A plug pushed into a 10 A outlet drives its three sprung contacts backwards with up to 50 N in all; this part stops them and closes the outlet's rear. The datum is the centre of the outlet's rear face. That face is 24.5 x 32.7 mm, with two corners cut off by 7.5 mm each way at -x, the earth pin's side, and has four pegs of 2.4 mm diameter at (±9.6, ±6) whose ends are melted over into heads. Three solder tabs, each 4.4 x 0.76 mm in section, leave the outlet at (-3.2, 8.6), (-3.2, -5.4) and (3.2, 1.6). Bars at 240 V lie across the first two, 8.5 mm behind the face. It works in dry rooms next to live metal, and 240,000 are needed a year.

Touching live metal and taking load, the cap has to be a flame-retardant insulator of some strength: V0 PA6, the kind of flat plate that a simple straight-pull mould turns out, gated at its edge.

It is 2.5 mm thick. Taken as a beam over the 19.2 mm between pegs, with all 50 N in the middle, it sees 50 x 19.2 / 4 / (30.7 x 2.5² / 6) = 7.5 MPa, which is small for nylon. It also leaves 6 mm to the live bars for soldering.

The outline follows the housing's rear face, cut corners included. The tab slots match the tabs only one way round, so the cap can't go on wrongly. They are 4.7 x 1 mm: the tabs pass freely, but the contacts' feet rest on solid plate beside them. The peg holes are 2.6 mm, 0.1 mm clear all round.

The model, in FreeCAD:

```python
"""C13 cap."""

from math import radians, tan

import FreeCAD as App
import Part
from FreeCAD import Vector

DRAFT = 0.5
BEZEL = 3
FLOOR = 1.5
CAP_T = 2.5
PLAY = 0.15
# IEC 60320 sheet F, 10 A
GROOVE = (22.8, 31, 3)
KEY = 7
DEPTH = 18
PINS = [(2, 7), (2, -7), (-2, 0)]
WALL = 1
PEGS = (19.2, 12)
LEAF = 4.4
HANDS = (-1, -1, 1)
KEY_R = 2
PEG_HOLE = 2.6
STRIP = 0.76
SOCKET_H = 4
RELIEF = 0.8
TAB_Y = (SOCKET_H - STRIP) / 2
TAB_SLOT = 1


def lean(depth):
    return depth * tan(radians(DRAFT))


# From the panel's face back to an outlet's cap.
pocket = DEPTH - BEZEL + FLOOR

# From a pin's axis to the middle of its contact's tab.
tab_x = LEAF + RELIEF

# Where the contacts' tabs leave the body.
tabs = [(x + hand * tab_x, y + TAB_Y) for (x, y), hand in zip(PINS, HANDS)]

# A connector's section. Two chamfers on the earth side key a C13.
w, h, r = GROOVE
grow = WALL - lean(pocket)
section = [
    (w / 2, -h / 2),
    (w / 2, h / 2),
    (-w / 2 + KEY, h / 2),
    (-w / 2, h / 2 - KEY),
    (-w / 2, -h / 2 + KEY),
    (-w / 2 + KEY, -h / 2),
]

outline = Part.makePolygon([Vector(x, y, 0) for x, y in section + section[:1]])
face = Part.Face(outline).makeOffset2D(grow, join=2)
plate = face.extrude(Vector(0, 0, -CAP_T))


def uprights(shape):
    return [e for e in shape.Edges if e.BoundBox.ZLength > CAP_T / 2]


plate = plate.makeFillet(
    KEY_R + grow, [e for e in uprights(plate) if e.CenterOfMass.x < w / 2]
)
plate = plate.makeFillet(
    r + grow, [e for e in uprights(plate) if e.CenterOfMass.x > w / 2]
)

slot_w = LEAF + 2 * PLAY
cuts = [
    Part.makeBox(
        slot_w,
        TAB_SLOT,
        CAP_T + 2,
        Vector(x - slot_w / 2, y - TAB_SLOT / 2, -CAP_T - 1),
    )
    for x, y in tabs
]
cuts += [
    Part.makeCylinder(
        PEG_HOLE / 2,
        CAP_T + 2,
        Vector(i * PEGS[0] / 2, j * PEGS[1] / 2, -CAP_T - 1),
    )
    for i in (-1, 1)
    for j in (-1, 1)
]
plate = plate.cut(cuts)

result = plate
Part.show(result)
```
